- Sits between a lever's cam and a soft pad in the leg lock of a tripod, and passes the cam's push on. Datum: the face of the tube being clamped, at the pad's centre.
- The nylon cam has a nose of 2.4 mm radius, 10 mm long. It sweeps across this part while pressing with up to 300 N, and stands 6.5 mm from the datum when shut.
- The pad needs at least 3.9 mm of that.
- Both lie in a window of 5.6 × 15.6 mm. One corner is cut at 45° by 3 mm; the others have 1.6 mm radii.
- It must slide freely in the window, not tilt, and go in one way round only.
- Dust and rain, no lubrication. 300,000 a year.

The cam would drag and wear a soft pad, so a hard, slippery plate takes the rubbing. Acetal runs dry on nylon and does not swell much in rain.

The plate follows the window's outline with 0.1 mm of room a side: 5.4 × 15.4 mm, with the corner cut to match. This close fit keeps it square while the nose pushes it sideways, and the cut corner prevents it going in turned round. The 10 mm nose lies well within the 15.4 mm length.

Its thickness is 2.5 mm. Cam and tube stand 6.5 mm apart, so the pad keeps 4.0 mm. The plate is still stiff enough to spread the nose's line of pressure over the pad.

Both faces are flat and parallel, and there are no undercuts. At 300,000 a year it is injection moulded in several cavities.

The model, in FreeCAD:

```python
"""Cam shoe, the same for every lock; drawn in its place in an upper lock, under the shut cam. It slides in the window, and keeps the cam's rubbing off the pad. The brief's datum lies at x = 2, y = 7.11, z = 0, and +y points from there to the cam."""

import FreeCAD as App
import Part
from FreeCAD import Vector
from math import cos, radians, sqrt, tan

TUBE_BACK = -4.5
TUBE_HALF = 7.5
TUBE_SLANT = 14
TUBE_WALL = 1
SHIM_GAP = 0.95
PAD_X, PAD_W, PAD_L, PAD_CORNER, PAD_KEY, PAD_PLAY = 2, 5, 15, 1.3, 2.8, 0.6
CAM_SHOE_T = 2.5
CAM_SHOE_PLAY = 0.2
CAM_OFF = 11.2
NOSE_R = 2.4
CAM_THROW = 2.7
CAM_PAST = 33
CAM_SHUT = NOSE_R + CAM_THROW * cos(radians(CAM_PAST))


def side_y(size, x):
    """Where the slanted side of a leg tube lies; size 0 is the upper tube, 2 the lower."""
    return TUBE_HALF + (x - TUBE_BACK) * tan(radians(TUBE_SLANT)) - size * (TUBE_WALL + SHIM_GAP) / cos(radians(TUBE_SLANT))


def cam_y(size):
    return side_y(size + 1, PAD_X) + CAM_OFF


def window(size, play, thickness):
    """A block with the outline of a pressure pad, grown by play, from the shut cam inwards; z = 0 at its middle. The cut corner lets it in one way only."""
    y = cam_y(size) - CAM_SHUT
    x0, x1 = PAD_X - (PAD_W + play) / 2, PAD_X + (PAD_W + play) / 2
    z1 = (PAD_L + play) / 2
    key = PAD_KEY + play * (1 - sqrt(0.5))
    outline = Part.makePolygon([
        Vector(x0, y, -z1),
        Vector(x1, y, -z1),
        Vector(x1, y, z1),
        Vector(x0 + key, y, z1),
        Vector(x0, y, z1 - key),
        Vector(x0, y, -z1),
    ])
    block = Part.Face(outline).extrude(Vector(0, -thickness, 0))
    corners = [e for e in block.Edges if abs(e.tangentAt(e.FirstParameter).y) > 0.99]
    return block.makeFillet(PAD_CORNER + play / 2, corners)


result = window(0, PAD_PLAY - CAM_SHOE_PLAY, CAM_SHOE_T)
Part.show(result)
```
